The floor of an outdoor locker bank that rides on a robot. Rain enters the gaps round the doors, runs down in front of their seals and arrives here; it must get out again without reaching the parcels.

Measure x from the bank's middle, y forward from the robot's centreline, z from the deck.

- Deck: flat. M10 bolts come at x ±478.5, y 130 and 380; two locating cones, 22 mm across, at x 0, y 100 and 330.
- 2 mm aluminium end walls have their inner faces at x ±628, and wrap round the front as stiles that end at x ±614. The back wall spans y 22.5 to 24. All are welded to the floor.
- The bank's front plane is y 465; the door seals close on a frame at y 441.5.
- The lowest hinge plate has its underside at z 20.5 and reaches forward to y 464. Its pin hangs lower, but no further forward than y 460.
- Parcels: up to 100 kg in the robot's two banks. 40 a year.

The floor lies flat on the deck and shares the parcels' weight with it, so I give it no ribs. I use 2 mm 5052 aluminium, laser cut, folded once and welded to walls of the same metal.

The front edge turns up into a sill 20 mm high, which ends half a millimetre under the hinge plate. Between sill and seal frame this makes a gutter for the rain. At each end of the sill a weep, 4 mm high and nearly 16 mm long, is cut through the bend, at the gutter's lowest level, so water doesn't stand there.

The floor is 1,256 mm wide and fits between the end walls, but the sill is only 1,227 mm long, 0.4 mm short of each stile. At the back it runs 1.5 mm past the back wall, for the weld. The bolts get 11 mm holes, and the cones 22.6 mm, so the cones place the bank before the bolts go in.

The model, in build123d:

```python
"""Bank floor. Folded up into the sill under the doors; rain from the door seams leaves by a weep at each end of the bend.

The front faces -y here, so every y has the opposite sign to the brief's.
"""

from build123d import *

HALF_W = 465
DECK_Z = 500
COVER_T = 2
SEAM = 0.4
SLOT_X = 502  # the bolts' x is worked out from this
RIVET_NUT = {6: (9, 13, 1.5, 14, 6.5), 10: (13, 19, 2, 20, 10)}
NUT_HOLE, NUT_HEAD_D, NUT_HEAD = RIVET_NUT[6][:3]
TUBE = 40
BULKHEAD_X = SLOT_X - COVER_T - NUT_HEAD
CROSS_X = BULKHEAD_X - TUBE / 2
CONE_Y, BANK_BOLT_Y = (100, 330), (130, 380)
CONE_D = 22
CAB_X = 630
WALL_T = 2
INSIDE_X = CAB_X - WALL_T
STILE_X = 614
SEAMS = (522, 1027, 1343, 1507)
BACK_Y = 24
WEEP_L, WEEP_H = 16, 4  # at each end of a sill
CLEAR = {3: 3.4, 4: 4.5, 5: 5.5, 6: 6.6, 8: 9, 10: 11, 12: 12.4, 20: 20.4}
SIDES = (-1, 1)  # left, right
X = Vector(1, 0, 0)
Z = Vector(0, 0, 1)
CUT = Mode.SUBTRACT


def outline(points):
    """A face through corners (x, y), or (x, y, radius) where they are rounded."""
    with BuildSketch() as face:
        with BuildLine():
            FilletPolyline(*[p[:2] for p in points], radius=[p[2] if len(p) > 2 else 0 for p in points], close=True)
        make_face()
    return face.sketch


def folded(points, t):
    """The section of a sheet whose middle runs through the points; its bends have one thickness as inside radius."""
    middle = [Vector(p) for p in points]
    ways = [(b - a).normalized() for a, b in zip(middle, middle[1:])]
    left, right = [], []
    for p, before, after in zip(middle, [ways[0], *ways], [*ways, ways[-1]]):
        out = Z.cross(before + after) * (t / 2 / (1 + before.dot(after)))
        turn = round(before.cross(after).Z, 6)
        left.append(((p + out).X, (p + out).Y, 0 if not turn else t if turn > 0 else 2 * t))
        right.append(((p - out).X, (p - out).Y, 0 if not turn else 2 * t if turn > 0 else t))
    return outline(left + right[::-1])


def along_x(section, start, end, mode=Mode.ADD):
    """Extrudes a section drawn in y and z."""
    extrude(Plane.YZ.offset(start) * section, amount=end - start, dir=X, mode=mode)


def block(x0, x1, y0, y1, z0, z1, mode=Mode.ADD):
    with Locations(((x0 + x1) / 2, (y0 + y1) / 2, (z0 + z1) / 2)):
        Box(abs(x1 - x0), abs(y1 - y0), abs(z1 - z0), mode=mode)


def rounds(d, z0, z1, points=((0, 0),), mode=Mode.ADD):
    """Upright cylinders."""
    with Locations(*[(x, y, (z0 + z1) / 2) for x, y in points]):
        Cylinder(d / 2, abs(z1 - z0), mode=mode)


front, z = WALL_T / 2 - HALF_W, WALL_T / 2
with BuildPart() as floor:
    along_x(folded([(3 - BACK_Y, z), (front, z), (front, SEAMS[0] - DECK_Z - 2)], WALL_T), SEAM - STILE_X, STILE_X - SEAM)
    block(-INSIDE_X, INSIDE_X, 6 * WALL_T - HALF_W, 3 - BACK_Y, 0, WALL_T)
    for s in SIDES:
        block(s * (STILE_X - WEEP_L), s * STILE_X, -HALF_W, 6 * WALL_T - HALF_W, 0, WEEP_H, CUT)
    rounds(CLEAR[10], 0, WALL_T, [(s * CROSS_X, -y) for s in SIDES for y in BANK_BOLT_Y], CUT)
    rounds(CONE_D + 0.6, 0, WALL_T, [(0, -y) for y in CONE_Y], CUT)

result = floor.part
```
